Each arm tip of our drone carries two motor controllers, one on either side of the tube. Two identical lids, one above and one below, close the controllers' ends and hold them to the arm. That makes eight a drone, 240,000 a year.

Datum: the axis of a 5 mm bolt that goes through both lids and the tube; x outward along the arm, y across. The bolt's pad on the arm is level with the controllers' ends. Each controller spans x -21 to 75 and y 30 to 49.5, with cooling fins beyond that, and has M4 threads at x -17 and 71, y ±34. Lamp lenses reach in to x -31, between y 37 and 55 on either side, and are to be covered too.

The motor's pod is an ellipse in plan, 158 x 136, centred at x 152. Don't touch it. A controller weighs about 0.2 kg and shakes with the motor. Sun, rain and spray.

A flat plate is enough, because pad and controller ends share one plane and the bolt can't bend it. I mould it in PA6-GF30, 2.5 thick, with sloped edges that leave the mould freely.

It is 107 long, from the lenses' ends at x -31 to just past the controllers at x 76, and 99 wide: out to their backs but not over the fins, so air can still pass along them. That width alone would leave the outer 5.5 mm of each lens bare, since the lenses reach y 55 and it stops at 49.5. So between x -31 and -21, where there are no fins, the plate is 110 wide and reaches y ±55.

Four 4.5 mm holes take the M4 screws and one of 5.5 the through bolt. The outer edge is cut back on a 72 mm radius, which leaves about 2 mm to the pod at the middle. Six openings of 9 x 14 lie over the arm.

The plate is symmetrical about the arm's axis, so the same lid turns over for the underside and one mould serves all eight places.

The model, in build123d:

```python
"""Controller lid. Its underside is at z 0; x 0 lies 84 mm outward of the through bolt's axis."""

from build123d import *

X = Vector(1, 0, 0)
Z = Vector(0, 0, 1)
BOTH = (1, -1)
CLEAR = {3: 3.4, 4: 4.5, 5: 5.5, 6: 6.6, 8: 8.2}
WALL = 2.5
TIP_BOLT = -84
ESC_X = -57
ESC_Y = 30
ESC_L = 96
ESC_BACK = 17
ESC_PORT = (44, 4)
LENS = (18, 52, 10)
LENS_Y = 16


def panel(w, h, radius, plane=Plane.XY):
    with BuildSketch(plane) as sketch:
        RectangleRounded(w, h, radius)
    return sketch.sketch


def level(z, x=0, y=0):
    return Plane((x, y, z), x_dir=X, z_dir=Z)


def rod(a, b, d, d_end=None):
    a, b = Vector(a), Vector(b)
    plane, length = Plane(a, z_dir=b - a), (b - a).length
    return Solid.make_cone(d / 2, d_end / 2, length, plane) if d_end else Solid.make_cylinder(d / 2, length, plane)


def cut(*solids):
    add(list(solids), mode=Mode.SUBTRACT)


LID_SCREWS = [(ESC_X + x * ESC_PORT[0], s * (ESC_Y + ESC_PORT[1])) for x in BOTH for s in BOTH]

x0, x1, w = ESC_X - ESC_L / 2 - LENS[2], ESC_X + ESC_L / 2 + 1, 2 * (ESC_Y + ESC_BACK + WALL)
with BuildPart() as part:
    extrude(panel(x1 - x0, w, 4, level(0, (x0 + x1) / 2)), WALL, taper=10)
    extrude(panel(LENS[2], 2 * (ESC_Y + LENS_Y) + LENS[0], 1, level(0, x0 + LENS[2] / 2)), WALL, taper=10)  # wider over the lenses, short of the fins
    for x in (-22, -36, -50):
        for s in BOTH:
            extrude(panel(9, 14, 3, level(WALL, x, s * 14)), -WALL, taper=3, mode=Mode.SUBTRACT)
    cut(rod((x1 + 67, 0, 0), (x1 + 67, 0, WALL), 144, 145))  # clears the pod
    with Locations(*LID_SCREWS):
        Hole(CLEAR[4] / 2)
    with Locations((TIP_BOLT, 0)):
        Hole(CLEAR[5] / 2)

result = part.part
```
